Air at up to 8 bar runs in open ducts in a gripper's bottom plate, and this piece seals them against the housing and hub above. Angles are from the first arm, radii from the centre, in mm.

- Room: a recess 1.6 deep, with a 39.4 disc at the centre and a band 9.4 wide along each feed.
- Ducts, 2.4 wide: an arc of radius 15 from 76 to 316°, with spurs in to radius 8.5 at 76 and 196°.
- Opening feed: radius 42 at 300°, 36 at -41°, 8.5 at -44°.
- Closing feed: radius 42 at 60°, 36 at 41°, 16.8 at 44°, where it rises into a 3 mm mouth.
- Passing through, on radius 8.5: M2.5 screws at -10, 110, 230°; 2.5 mm dowels at 21, 141°. At the centre, a 10 mm bore.
- Dried air, 5 to 60 °C; 300 a year.

Rubber hardly changes its volume, so whatever is squeezed out of the thickness has to go sideways, and here it would go into the air ducts. That governs the shape.

I laser cut the gasket from 2 mm NBR sheet, which the 1.6 mm recess squeezes by 20%. No cutting die is needed for 300 a year. The outline stays 0.5 mm inside the recess all round.

The slots are 3 mm wide over the 2.4 mm ducts and the closing feed gets a 4.2 mm hole, so the bulging edges leave the air a way through. Between each feed slot and the gasket's edge 2.7 mm of rubber is left to seal. Under the hub the walls are thinner: the inner ends of the opening feed and the spurs have 1.75 mm to the centre hole and 2.0 mm to the nearest screw holes. Where no duct runs I cut a curved window at radius 15 and three short reliefs under the hub, as further room for the rubber. Two of the reliefs also pass the hub's dowels.

The model, in CadQuery:

```python
"""Gasket."""

from math import atan2, cos, degrees, hypot, radians, sin
import cadquery as cq

ARMS = (0, 120, 240)
HUB_M = 2.5
BORE_D = 10
PLATE_T = 5
FOOT_Z = PLATE_T  # plate and housing meet metal to metal
GASKET_T = 2
GASKET_LAND = 3
GASKET_HOLE_PLAY = 0.5
GASKET_SLOT_W, GASKET_FEED_D = 3, 4.2  # wider than duct and feed by what the squeezed rubber spreads
GASKET_WINDOW, GASKET_RELIEF, GASKET_OVERRUN = 44, 21, 10  # degrees; room for the rubber where no duct runs
DUCT_W = 2.4
DUCT_RING_R, DUCT_KNEE_R, DUCT_KNEE_ANGLE = 15, 36, 41
PORT_R = 42
OPEN_PORT, CLOSE_PORT = 300, 60
SEAT_D = 24
FEED_Z = 9.8
RISER_R = 8.5
RISER_ANGLE = 44
HUB_SCREW_ANGLE = -10
HUB_DOWEL_ANGLE = 21


def polar(r, angle):
    return r * cos(radians(angle)), r * sin(radians(angle))


PORTS = [polar(PORT_R, a) for a in (OPEN_PORT, CLOSE_PORT)]
OPEN_RISERS = [polar(RISER_R, a - RISER_ANGLE) for a in ARMS]
HUB_SCREWS = [polar(RISER_R, a + HUB_SCREW_ANGLE) for a in ARMS]
FEED_R = SEAT_D / 2 + FEED_Z - FOOT_Z  # from here a hole rises at 45 degrees to the hub's gallery
FEED = polar(FEED_R, RISER_ANGLE)


def duct_lines():
    """The straight air ducts: the opening and the closing feed, then spurs from the ring duct to two opening risers."""
    opening = [PORTS[0], polar(DUCT_KNEE_R, -DUCT_KNEE_ANGLE), OPEN_RISERS[0]]
    closing = [PORTS[1], polar(DUCT_KNEE_R, DUCT_KNEE_ANGLE), FEED]
    return [opening, closing, *[[polar(r, a - RISER_ANGLE) for r in (DUCT_RING_R, RISER_R)] for a in ARMS[1:]]]


def straight_slot(a, b, width):
    """A round-ended bar with its end centres at a and b."""
    dx, dy = b[0] - a[0], b[1] - a[1]
    return (
        cq.Workplane("XY")
        .center((a[0] + b[0]) / 2, (a[1] + b[1]) / 2)
        .slot2D(hypot(dx, dy) + width, width, degrees(atan2(dy, dx)))
        .extrude(GASKET_T)
    )


def arc_slot(r, start, span, width):
    """A round-ended bar bent about the origin."""
    inner, outer = r - width / 2, r + width / 2
    middle, end = start + span / 2, start + span
    return (
        cq.Workplane("XY")
        .moveTo(*polar(inner, start))
        .threePointArc(polar(inner, middle), polar(inner, end))
        .tangentArcPoint(polar(outer, end), relative=False)
        .threePointArc(polar(outer, middle), polar(outer, start))
        .tangentArcPoint(polar(inner, start), relative=False)
        .close()
        .extrude(GASKET_T)
    )


def duct_plan(width, overrun):
    ducts = arc_slot(DUCT_RING_R, ARMS[1] - RISER_ANGLE - overrun, ARMS[2] + overrun, width)
    for line in duct_lines():
        for a, b in zip(line, line[1:]):
            ducts = ducts.union(straight_slot(a, b, width))
    return ducts


def gasket_outline():
    """A disc under the hub, and a band along each feed."""
    width = DUCT_W + 2 * GASKET_LAND
    outline = cq.Workplane("XY").circle(DUCT_RING_R + width / 2).extrude(GASKET_T)
    for line in duct_lines()[:2]:
        for a, b in zip(line, line[1:]):
            outline = outline.union(straight_slot(a, b, width))
    return outline


gasket = gasket_outline().cut(duct_plan(GASKET_SLOT_W, GASKET_OVERRUN))

# A window in the ring duct's gap, and three reliefs under the hub, two of which pass its dowels
reliefs = [(RISER_R, a + HUB_DOWEL_ANGLE, GASKET_RELIEF) for a in ARMS]
for r, start, span in [(DUCT_RING_R, -GASKET_WINDOW / 2, GASKET_WINDOW), *reliefs]:
    gasket = gasket.cut(arc_slot(r, start, span, GASKET_SLOT_W))

for spots, d in (([(0, 0)], BORE_D + GASKET_HOLE_PLAY), (HUB_SCREWS, HUB_M + GASKET_HOLE_PLAY), ([FEED], GASKET_FEED_D)):
    gasket = gasket.cut(cq.Workplane("XY").pushPoints(spots).circle(d / 2).extrude(GASKET_T))

result = gasket
```
